Please design the seal behind the connector plate on the back of a robot's pedestal. Heights are from the floor, widths from the centre line. The plate is 214 wide and 4 mm thick, runs from 12 to 284 high, and has 12 mm corners. Behind it the casting has an opening 170 wide from 36 to 220 high, and a pocket 170 wide from 240 to 264. In the middle of that pocket, at height 252, stands a boss of 30 mm diameter level with the joint face. It holds a grease plug, reached through an 18 mm hole in the plate. M5 screws sit at ±32 and ±96 at heights 22 and 274, and at ±96 at heights 85, 148 and 211. The joint is hosed daily and must hold IP67. 400 are needed each year.

There are two leak paths here: the plate's rim, and the 18 mm hole round the grease plug. One piece closes both.

The rim is a frame as large as the plate, with a window 174 wide from 35 to 265 high. This leaves 20 mm at the sides, 19 at the top and 23 at the bottom. The window clears the casting's opening by at least 1 mm, so no rubber hangs into it. From the top bar a tongue 30 mm wide hangs down over the boss, with an 18 mm hole. It leaves a 6 mm ring of rubber between boss and plate. Because the tongue is joined to the frame, the fitter can't forget it. But the outline and the screw holes are symmetric about height 148, so the gasket also goes on upside down. The tongue then hangs at height 44, and water gets in round the grease plug. So the fitter first lays the gasket on the plate, with its 18 mm hole on the plate's 18 mm hole.

The fourteen screw holes are 5.5 mm, with at least 6 mm of rubber beside each. The material is 1 mm FKM, which stands both grease and cleaning agents, cut on a steel-rule die.

CAD program (CadQuery, mm):

```python
"""Connector gasket, drawn flat as seen from behind the robot: x to the right from the centre line, y up from the floor, z outward."""

import cadquery as cq

GASKET = 1
CLEAR = {3: 3.4, 4: 4.5, 5: 5.5, 6: 6.6, 8: 9, 10: 11, 12: 13.5, 16: 18}
REAR_PLATE = (0, 148, 214, 272, 12)  # centre across, centre height, wide, high, corner


def frame(x, y, wide, high, corner):
    """A rounded rectangle, as thick as the gasket."""
    return cq.Workplane("XY").center(x, y).rect(wide, high).extrude(GASKET).edges("|Z").fillet(corner)


REAR_HOLES = [(z, y) for z in (22, 274) for y in (32, 96)] + [(z, 96) for z in (85, 148, 211)]
J1_INLET = (0, 252)  # for grease; the holes above are in the pedestal's axes: y to the left, z up
INLET_BOSS, INLET_HOLE = 30, 18

REAR_PLATE_HOLES = [(way * y, z) for z, y in REAR_HOLES for way in (1, -1)]

outline = frame(*REAR_PLATE).cut(frame(0, 150, 174, 230, 10))
boss = (
    cq.Workplane("XY")
    .center(J1_INLET[0], J1_INLET[1] + 15 / 2)
    .slot2D(15 + INLET_BOSS, INLET_BOSS, 90)
    .extrude(GASKET)
)

result = (
    outline.union(boss)
    .faces(">Z")
    .workplane(origin=(0, 0, 0))
    .pushPoints(REAR_PLATE_HOLES)
    .hole(CLEAR[5])
    .pushPoints([J1_INLET])
    .hole(INLET_HOLE)
)
```
